Between a clamp screw and the blade of a small hand plane goes a foot that spreads the load and does not turn with the screw. The screw ends in a 5.9 mm ball on a 3.5 mm neck, leans 30° from the blade's normal and presses with 290 N; the ball's centre is 5.5 mm above the blade. The foot must stay on the ball when the screw is backed off, and must sit steadily across a 3 mm hole in the blade that can come under its edge. Each plane has one, so 1,500 a year, and the tool lives in wood dust.

Staying on the ball while swivelling decides the material. I turn the pad from C260 brass, which is ductile enough to have its rim closed over the ball at assembly. It is lacquered first.

The seat is 6 mm across with a 118° floor, which a standard drill leaves. The ball rests on that cone with its centre level with the pad's top, 5.5 mm up, and 2.1 mm of brass remains under the point.

A rim 0.5 mm thick stands above the top and is staked inward by 21°. That closes the opening to 6 × cos 21° = 5.6 mm, 0.3 less than the ball, and still lets the neck lean 33°.

At 13.5 mm across, the foot is far wider than the 3 mm hole, so it cannot dip into it. The pressure on the blade is about 290 / 131 = 2.2 MPa. The chamfer on the top edge gives more lift before the leaning pad meets the part above.

The model, in CadQuery:

```python
"""Pad."""

from math import cos, radians, sin, tan
import cadquery as cq

BREAK = 0.3
BALL_D = 5.9
PAD_D, PAD_H, PAD_CHAMFER = 13.5, 5.5, 0.7  # the ball's centre is level with the pad's top
SEAT_D, SEAT_ANGLE, RIM_T, RIM_WRAP = 6, 118, 0.5, 21  # the seat's rim is staked over the ball, and lets the screw lean 33 degrees
SEAT_Z = PAD_H - BALL_D / 2 / sin(radians(SEAT_ANGLE / 2))  # the point of the cone that the ball lies in
RIM_H = (SEAT_D + RIM_T) / 2 * sin(radians(RIM_WRAP))  # before staking
staked = True


def around_ball(r, angle):
    return r * cos(radians(angle)), PAD_H + r * sin(radians(angle))


inner, outer = SEAT_D / 2, SEAT_D / 2 + RIM_T
pad = (
    cq.Workplane("XY")
    .circle(PAD_D / 2)
    .extrude(PAD_H)
    .faces(">Z")
    .edges()
    .chamfer(PAD_CHAMFER)
    .faces("<Z")
    .edges()
    .chamfer(BREAK)
)

# Drilled seat
seat = (
    cq.Workplane("XZ")
    .polyline([(0, SEAT_Z), (inner, SEAT_Z + inner / tan(radians(SEAT_ANGLE / 2))), (inner, PAD_H), (0, PAD_H)])
    .close()
    .revolve(360, (0, 0, 0), (0, 1, 0))
)
pad = pad.cut(seat)

# Its rim stands straight until it is closed over the ball
rim = cq.Workplane("XZ").moveTo(inner, PAD_H).lineTo(outer, PAD_H)
if staked:
    rim = (
        rim.threePointArc(around_ball(outer, RIM_WRAP / 2), around_ball(outer, RIM_WRAP))
        .lineTo(*around_ball(inner, RIM_WRAP))
        .threePointArc(around_ball(inner, RIM_WRAP / 2), (inner, PAD_H))
    )
else:
    rim = rim.lineTo(outer, PAD_H + RIM_H).lineTo(inner, PAD_H + RIM_H)
pad = pad.union(rim.close().revolve(360, (0, 0, 0), (0, 1, 0)))

result = pad
```
